On the fixed axle of a rolling cage, something must stop each wheel from sliding inward, at 100,000 pieces a year. The axle is a smooth carbon rod of 1.98 mm diameter that may not be cut or drilled; the wheel's hub turns round it and ends in a flat face 105 mm from the craft's centre, 6.1 mm across, with a 2.4 mm bore chamfered to 3 mm. The wheel needs 0.2 mm of play, the load is a 17 g cage brought to rest from 1 m/s, and the piece has to go on and come off by hand.

A smooth rod that can't be notched leaves friction, so I use a soft ring: TPU, moulded, with a bore of 1.83 mm. It stretches by 0.15 mm over the axle, grips without a screw or glue, and can be pushed along by hand to set the 0.2 mm of play. If a hard knock shifts it, it can be pushed back. The 17 g cage at 1 m/s is such a knock: it brings 8.5 mJ, while the ring grips with only about 4 N (TPU of 30 MPa, 1.2 MPa on 8.7 mm² of axle, friction 0.4). Alone, the ring would slide some 2 mm before the cage stops, ten times the play, so as drawn it misses the load. A hard ring of ABS, 4 mm long, must be glued to the axle against its inner end, once the play is set. The soft ring then takes the knock as a spring of about 124 N/mm (30 MPa on 8.3 mm², 2 mm long), with a peak of some 46 N, while cyanoacrylate at 5 MPa on 25 mm² of axle holds about 120 N. The soft ring still goes on and comes off by hand. Without the hard ring, the play has to be checked and set again after such a knock.

It is 2 mm long and 3.8 mm across, well over the hub's 2.4 mm bore, so it can't enter the hub. Every edge has a 0.3 mm chamfer, which starts it on the axle from either end, so it can't be fitted the wrong way round. The chamfers leave a flat out to 3.2 mm, while the hub's flat begins at 3 mm. The two meet on a ring only 0.1 mm wide, which will wear first.

CAD program (OpenSCAD, mm):

```openscad
// Axle collar. Grips the axle inboard of the hub, and stops the hub's end face.
// z runs outward along the axle from the collar's inner end, 102.8 mm from the
// craft's centre.

$fn = 96;

SOFT_PRESS = 0.15;
LEAD_IN = 0.3;
AXLE_D = 2;
AXLE_UNDER = 0.02;
COLLAR_D = 3.8;
COLLAR_L = 2;
outer = COLLAR_D;
bore = AXLE_D - AXLE_UNDER - SOFT_PRESS;
length = COLLAR_L;
edge = LEAD_IN;

// Half section of the ring, chamfered at all four corners
module ring_profile() {
    polygon([
        [bore / 2 + edge, 0],
        [outer / 2 - edge, 0],
        [outer / 2, edge],
        [outer / 2, length - edge],
        [outer / 2 - edge, length],
        [bore / 2 + edge, length],
        [bore / 2, length - edge],
        [bore / 2, edge]
    ]);
}

module ring() {
    rotate_extrude() ring_profile();
}

ring();
```
